The yoke carries a drone's camera ball, tilts it and is itself rolled. Datum: ball centre, x forward, y left, z up.

- Ball: 70 mm across, flats at y ±28, 0.12 kg.
- The tilt motor's face, 32 mm across, stands at y 32; the roll motor's at x −45. Each has four M2.5 threads on a 12 mm square, and the roll motor a 6 mm hollow shaft.
- A 5 mm pin, from y −28 outward, carries the ball's right side.
- Behind the roll motor, from x −61 to −66, stands a fixed strip 24 mm wide, centred on the roll axis and running up from z −12. Stop the roll on it at 45° each way.
- On the right flat a peg, 4 mm across and 3 mm high, stands 12 mm from the axis, 45° above forward. Stop it at 95° down and 30° up.
- Five thin leads run from the roll shaft to the tilt motor's centre.

Torque is 0.08 N m at most. 60 a year.

Arms, stops and a cable way in one piece, 60 a year and hardly any load: that calls for printing in PA12 powder.

The yoke is a U, 26 mm high and 5 mm thick. Its back stands 40 mm behind the centre, 5 mm clear of the ball, and the cheeks end in 32 mm discs that match the tilt motor. The right cheek has a 5.1 mm hole, into which the pin is bonded.

The tilt stop needs no extra piece. The right disc is raised 3 mm toward the ball, to 1 mm from its flat, and a sector is left out of it. The peg swings in that sector and meets its ends.

Two horns reach back past the roll motor and overlap the strip by 4 mm. Their inner corners lie 18 mm out and 1 mm up. After 45° that is (18 − 1) × 0.707 = 12 mm, the strip's edge.

The leads lie in a groove in the left cheek, 5 mm wide and 2.5 mm deep, under the motor's face. Its rear end runs into the rounded corner and leaves only 0.8 mm of wall there. The other 21 mm of the yoke's height keep their full 5 mm and carry the load.

CAD program (CadQuery, mm):

```python
"""Yoke. The origin is the ball's centre; the tilt motor stands in the left cheek, the idler pin and the stop for the ball's peg in the right.
The two horns meet the edges of the pan arm, the fixed strip behind the roll motor."""

import math
import cadquery as cq

clearance_hole = {2: 2.4, 2.5: 2.9, 3: 3.4, 4: 4.5, 5: 5.5}
glue_gap = 0.1
ball_flat = 28
ball_wall = 2
servo_d, servo_length, servo_bore, servo_pitch = 32, 16, 6, 12  # direct-drive gimbal motors
pan_arm_thick = 5
horn_y, horn_size, horn_top = 18, (5, 9), 1  # the horns stop the roll at 45 degrees
tilt_stops, peg_d, peg_radius, peg_angle = (-95, 30), 4, 12, 45
yoke_thick, yoke_back, yoke_high, yoke_gap, yoke_play, yoke_groove = 5, 40, 26, 4, 1, 5
idler_d = 5
tilt_face = ball_flat + yoke_gap


def polar(radius, angle):
    return radius * math.cos(math.radians(angle)), radius * math.sin(math.radians(angle))


def corners(x, y):
    return [(x, y), (-x, y), (-x, -y), (x, -y)]


def servo_screw_spots():
    return corners(servo_pitch / 2, servo_pitch / 2)


def half_block(back, side, radius):
    return (
        cq.Workplane("XY")
        .box(back, 2 * side, yoke_high)
        .edges("|Z and <X")
        .fillet(radius)
        .translate((-back / 2, 0, 0))
    )


peg_half = math.degrees(math.asin(peg_d / 2 / peg_radius))
low, high = peg_angle + tilt_stops[0] - peg_half, peg_angle + tilt_stops[1] + peg_half

right = cq.Workplane("XZ", origin=(0, -tilt_face, 0))
left = cq.Workplane("XZ", origin=(0, tilt_face, 0))
back = cq.Workplane("YZ", origin=(-yoke_back, 0, 0))

yoke = half_block(yoke_back + yoke_thick, tilt_face + yoke_thick, 18 + yoke_thick).cut(
    half_block(yoke_back, tilt_face, 18)
)
yoke = yoke.union(right.circle(servo_d / 2).extrude(yoke_thick))
yoke = yoke.union(left.circle(servo_d / 2).extrude(-yoke_thick))

peg_sweep = (
    right.polyline([(0, 0), *[polar(servo_d, angle) for angle in (low, (low + high) / 2, high)]])
    .close()
    .extrude(yoke_play - yoke_gap)
)
stop = (
    right.circle(servo_d / 2)
    .extrude(yoke_play - yoke_gap)
    .cut(peg_sweep)
    .union(right.circle(idler_d / 2 + ball_wall).extrude(yoke_play - yoke_gap))
)
yoke = yoke.union(stop)

horns = (
    cq.Workplane("YZ", origin=(-yoke_back - 1, 0, horn_top - horn_size[1] / 2))
    .rarray(2 * horn_y + horn_size[0], 1, 2, 1)
    .rect(*horn_size)
    .extrude(-yoke_thick - servo_length - pan_arm_thick + 2)
)
yoke = yoke.union(horns)

yoke = yoke.cut(back.circle(servo_bore / 2).extrude(-yoke_thick))
for plane in (back, left):
    yoke = yoke.cut(
        plane.pushPoints(servo_screw_spots()).circle(clearance_hole[2.5] / 2).extrude(-yoke_thick)
    )
yoke = yoke.cut(cq.Workplane("XY").box(33, 5, yoke_groove).translate((-14, tilt_face, 0)))  # cable groove
yoke = yoke.cut(right.circle((idler_d + glue_gap) / 2).extrude(yoke_thick, both=True))

result = yoke
```
